The steelwork of a robot's pedestal needs a smooth skin that people can brush against and that can be hosed down.

- It stands on a flat foot plate. The underside of a black plastic ring lies 704 mm above that plate.
- The ring is an oval of 610 x 500 mm: end arcs of 200 mm radius, centred 105 mm either side of the middle, and side arcs of 334 mm radius, centred 84 mm beyond the middle. The skin should follow it, just inside its edge.
- A lip, 14 mm deep, hangs from the ring. On one long side its face lies 4 mm inside the ring's edge; elsewhere it stands further in.
- In that side are three M4 threads, 7 mm below the ring, at 75°, 90° and 105° about the side arc's centre.
- It carries no load but a push by hand.
- Output is 400 a year.

A single sheet does this job. 5052 aluminium rolls without cracking, welds, and resists water once anodised. At 2 mm it stands up to a push and adds little weight.

The outline runs 2 mm inside the ring's edge, 606 x 496 mm, so the ring overhangs and sheds water. The inner face then meets the lip on its screw side, 4 mm in. The plate rolls cannot change radius at a point, so I part the four arcs by straight lands about 11 mm long. The blank is cut by laser, holes included, rolled, and closed by one weld at the back.

The height is 703 mm, which leaves 1 mm under the ring for the foot plate's unevenness. Three 5 mm holes, 6 mm below the top edge, take the M4 screws with 0.5 mm of play all round. Screws on one side only let the rolled oval keep its small errors elsewhere.

The part in FreeCAD (millimetres):

```python
"""Shroud. z = 0 is its top edge, 1 mm under the ring; it reaches down to the foot plate at z = -703, and its screw side faces +Y."""

import FreeCAD as App
import Part
from FreeCAD import Vector
from math import atan2, cos, degrees, hypot, acos, radians, sin

MOUNT_HEIGHT = 800  # floor to the base's mounting face


class OVAL:  # four arcs round the outer ring
    end_x = 105
    end_r = 200
    side_y = 84
    side_r = 334


class PLATE:
    adapter = 15
    top = 20


class RING:
    upper = 22
    lower = 24
    lip = 14


class SHROUD:
    inset = 2
    thickness = 2
    hole = 5
    angles = (75, 90, 105)


class FOOT:
    size = (680, 560, 15)


Z_TOP_PLATE = MOUNT_HEIGHT - PLATE.adapter - PLATE.top
Z_LOWER_RING = Z_TOP_PLATE - RING.upper - RING.lower
SHROUD.height = Z_LOWER_RING - FOOT.size[2] - 1


def polar(radius, angle):
    return Vector(radius * cos(radians(angle)), radius * sin(radians(angle)), 0)


OVAL.angle = degrees(atan2(OVAL.side_y, OVAL.end_x) + acos((OVAL.side_r - OVAL.end_r) / hypot(OVAL.end_x, OVAL.side_y)))


def oval_land(inset):
    """The ends of the straight land in the oval's first quarter."""
    return (Vector(OVAL.end_x, 0, 0) + polar(OVAL.end_r - inset, OVAL.angle),
            Vector(0, -OVAL.side_y, 0) + polar(OVAL.side_r - inset, OVAL.angle))


def oval(inset):
    a, b = oval_land(inset)
    edges = []
    for k in (1, -1):
        a1, b1 = Vector(k * a.x, k * a.y, 0), Vector(k * b.x, k * b.y, 0)
        a0, b2, a2 = Vector(k * a.x, -k * a.y, 0), Vector(-k * b.x, k * b.y, 0), Vector(-k * a.x, k * a.y, 0)
        edges += [
            Part.Arc(a0, Vector(k * (OVAL.end_x + OVAL.end_r - inset), 0, 0), a1).toShape(),
            Part.LineSegment(a1, b1).toShape(),
            Part.Arc(b1, Vector(0, k * (OVAL.side_r - OVAL.side_y - inset), 0), b2).toShape(),
            Part.LineSegment(b2, a2).toShape(),
        ]
    return Part.Face(Part.Wire(edges))


def shroud_screws(z):
    """On the shroud's far side"""
    holes = []
    for angle in SHROUD.angles:
        start = Vector(0, -OVAL.side_y, z) + polar(OVAL.side_r - SHROUD.inset - 2 * SHROUD.thickness, angle)
        holes.append(Part.makeCylinder(SHROUD.hole / 2, 4 * SHROUD.thickness, start, polar(1, angle)))
    return holes


down = Vector(0, 0, -SHROUD.height)
shroud = oval(SHROUD.inset).extrude(down)
shroud = shroud.cut(oval(SHROUD.inset + SHROUD.thickness).extrude(down))
for hole in shroud_screws(1 - RING.lip / 2):
    shroud = shroud.cut(hole)

result = shroud
Part.show(result)
```
